Between a robot's tool flange and the plate that carries its suction cups, something has to span 180 mm, and that is this part. The flange is ISO 9409-1-50-4-M6: four M6 threads on a Ø50 circle, a Ø31.5 recess and a Ø6 dowel. The plate's upper face is 180 mm from the flange. It is held at the corners of a 132 mm square, in cups with a 3 mm floor and a Ø28.6 bore, by an M8 screw through each floor. A Ø36 vacuum manifold with an M10 stud sits in the middle, and six hoses leave it sideways. The load is 20 kg with its centre 250 mm beyond the plate, at up to 1 g of acceleration in any direction. It counts against the arm's payload, and people work close by. Fifty a year.

Light weight, round shapes and room for hoses lead to a hub with four curved legs. In PA12 powder it prints in one piece, without tools.

The hub is Ø84 x 24 mm, with a short spigot for the flange's recess. Four Ø28 legs leave it between the screws and bend down to the corners of the square, so the middle stays open for manifold and hoses.

Weight and lift put 100 N on each leg, and a jolt along the square's diagonal about 260 N along the outermost leg and 50 N across. At the root that adds up to about 12 MPa, against some 45 for the material.

Nylon creeps under screws. The four flange holes are therefore reamed Ø9 for steel sleeves, and the leg ends and the hub's centre have bores for threaded inserts. The dowel's hole is reamed as well, since printed holes aren't accurate enough.

The part in CadQuery (millimetres):

```python
"""Gripper spider, drawn upside down: the flange's face is at z = 0, and z points toward the plate."""

import math
import cadquery as cq

SLIP = 0.05
LEAD = 0.5  # lead-in chamfer


def polar(radius, angle, z=0):
    return (radius * math.cos(math.radians(angle)), radius * math.sin(math.radians(angle)), z)


def drill(d, depth):
    """What a blind hole takes away, drilled down from the origin."""
    return (
        cq.Workplane("XZ")
        .polyline([(0, 1), (d / 2, 1), (d / 2, -depth), (0, -depth - 0.3 * d)])
        .close()
        .revolve(360, (0, 0, 0), (0, 1, 0))
    )


# circle and count of the bolts
TOOL_BOLTS, TOOL_RECESS, TOOL_DOWEL = (50, 4), (31.5, 6), 6  # ISO 9409-1-50-4-M6
GRIPPER_TURN = -45  # the x axis, from the flange's dowel
SPIDER_HUB, LEG_D, LEG_SPREAD, LEG_KNEE = (84, 24), 28, 66, 115
CARRIER_Z = 180
LEG_SOCKET = (34, 20, 3)
LEG_END = CARRIER_Z - LEG_SOCKET[2]
INSERT_LENGTH, SPIDER_FLANGE, SLEEVE_D, PRINT_PLAY = 12, 14, 9, 0.3
LEG_INSERT = (12, 1.5, 15, 11)


def make_leg(reach):
    """One leg over the x axis, with the hole for its insert."""
    path = (
        cq.Workplane("XZ")
        .moveTo(reach, LEG_END)
        .lineTo(reach, LEG_KNEE)
        .tangentArcPoint((25, 15), relative=False)
    )
    leg = cq.Workplane("XY", origin=(reach, 0, LEG_END)).circle(LEG_D / 2).sweep(path)
    return leg.cut(drill(LEG_INSERT[3], LEG_INSERT[2] + 2).translate((reach, 0, LEG_END)))


def make_gripper_spider():
    reach, (hub_d, hub_h) = LEG_SPREAD * math.sqrt(2), SPIDER_HUB
    spigot_r, hub_r = TOOL_RECESS[0] / 2 - PRINT_PLAY, hub_d / 2
    circle, count = TOOL_BOLTS

    spider = (
        cq.Workplane("XZ")
        .polyline([
            (0, -4), (spigot_r - LEAD, -4), (spigot_r, -4 + LEAD), (spigot_r, 0),
            (hub_r - 1, 0), (hub_r, 1), (hub_r, hub_h - 4), (hub_r - 4, hub_h), (0, hub_h),
        ])
        .close()
        .revolve(360, (0, 0, 0), (0, 1, 0))
    )

    leg = make_leg(reach)
    for angle in range(45, 360, 90):
        spider = spider.union(leg.rotate((0, 0, 0), (0, 0, 1), angle))

    # for washer and screw head
    spider = spider.cut(
        cq.Workplane("XY", origin=(0, 0, SPIDER_FLANGE))
        .polarArray(circle / 2, 0, 360, count)
        .circle(6.5)
        .extrude(hub_h + 10 - SPIDER_FLANGE)
    )

    # Reamed after sintering, for the sleeves and the flange's dowel.
    spider = spider.cut(
        cq.Workplane("XY")
        .polarArray(circle / 2, 0, 360, count)
        .circle(SLEEVE_D / 2)
        .extrude(SPIDER_FLANGE)
    )
    spider = spider.cut(
        drill(TOOL_DOWEL, 8)
        .rotate((0, 0, 0), (1, 0, 0), 180)
        .translate(polar(circle / 2, -GRIPPER_TURN))
    )

    # for the manifold's insert
    spider = spider.cut(
        cq.Workplane("XY", origin=(0, 0, hub_h)).circle((11 - SLIP) / 2).extrude(-INSERT_LENGTH)
    )
    return spider.cut(drill(10.4, INSERT_LENGTH + 4).translate((0, 0, hub_h)))


result = make_gripper_spider()
```
